This shaft carries the rotor of a vacuum centrifuge at 1,650 rpm. Heights are from the chamber floor, upwards positive.

- Two 6000 bearings (bore 10 mm, inner ring 15.1 across) sit side by side from -10 to 6. The shaft enters them from above.
- A magnetic coupling disc, bore 10, fits below them, from -36 to -10. Its M5 set screw is at -20. A fixed plate lies at -38.
- The rotor's hub, bore 10 and 20 high, rests at 24. A slot in its underside, 3.3 wide and 5 deep, takes a 3 × 24 mm cross pin.
- A hand knob with an M6 thread 13 deep clamps the hub from above.

The coupling slips at about 0.6 N m, an estimate. With one tube missing the rotor pulls sideways with 7 N at height 44. Users lift the rotor off daily without tools. Water and ethanol vapour reach every surface. Quantity: 300 a year.

Stainless 303 suits a shaft that lives in solvent vapour, and it turns cleanly. Loads are small: 7 N acting 38 mm above the bearings bends the 10 mm shaft to 7 × 38 / 98 = 2.7 MPa. The bearings set its diameter.

Their seat is ground to 10.004 mm for a light press fit. Below it the shaft is 9.97 mm, so the bearings slide freely until they reach their seat. A 14 mm collar rests on the upper inner ring without touching the seal around it, and its top is the rotor's shoulder at 24.

The rotor's spigot is 9.95 mm with a 1 mm chamfer, which lets the hub drop on by hand. It ends 3 mm below the hub's top, so the knob presses on the hub and not on the shaft. The M6 thread reaches 10 mm into the knob.

The cross hole is 2.98 mm and grips the 3 mm pin. It sits 2.5 mm above the shoulder, so the slot's roof clears the pin by 1 mm. A flat takes the set screw.

The part in FreeCAD (millimetres):

```python
"""Spindle."""

import FreeCAD as App
import Part
from FreeCAD import Vector

FLAT = 4
BEARING_Z, BEARING_W, SHOULDER, PIN_Z, SPINDLE_TOP = -10, 8, 24, 26.5, 54
ROTOR_H = 20
PIN_HOLE = 2.98
M6_ROOT = 2.3
RELIEF = 2


def turned(*profile):
    """Body of revolution from (r, z) corners."""
    points = [Vector(r, 0, z) for r, z in profile]
    half = Part.Face(Part.makePolygon(points + points[:1]))
    return half.revolve(Vector(0, 0, 0), Vector(0, 0, 1), 360)


def m6_stud(tip, shoulder):
    """Chamfer, thread and relief, from the tip on."""
    s = 1 if shoulder > tip else -1
    return [(M6_ROOT, tip), (3, tip + 0.7 * s), (3, shoulder - RELIEF * s), (M6_ROOT, shoulder - RELIEF * s), (M6_ROOT, shoulder)]


BEARING_TOP = BEARING_Z + 2 * BEARING_W
SPINDLE_END, SPINDLE_NECK, FLAT_Z, COLLAR_R, SEAT_R = -32, SHOULDER + ROTOR_H - 3, (-26, -14), 7, 5.002  # the seat is 10 k5
SPINDLE_LOW = [(4.5, SPINDLE_END), (4.985, SPINDLE_END + 0.5), (4.985, BEARING_Z - 1), (SEAT_R, BEARING_Z), (SEAT_R, BEARING_TOP), (COLLAR_R, BEARING_TOP)]
SPINDLE_HIGH = [(4, SPINDLE_NECK), (4.975, SPINDLE_NECK - 1), (4.975, SHOULDER), (COLLAR_R, SHOULDER)]

spindle = turned((0, SPINDLE_END), *SPINDLE_LOW, *SPINDLE_HIGH[::-1], *m6_stud(SPINDLE_TOP, SPINDLE_NECK)[::-1], (0, SPINDLE_TOP))
flat = Part.makeBox(2, 10, FLAT_Z[1] - FLAT_Z[0], Vector(FLAT, -5, FLAT_Z[0]))
pin_hole = Part.makeCylinder(PIN_HOLE / 2, 10, Vector(-5, 0, PIN_Z), Vector(1, 0, 0))

result = spindle.cut(flat).cut(pin_hole)
Part.show(result)
```
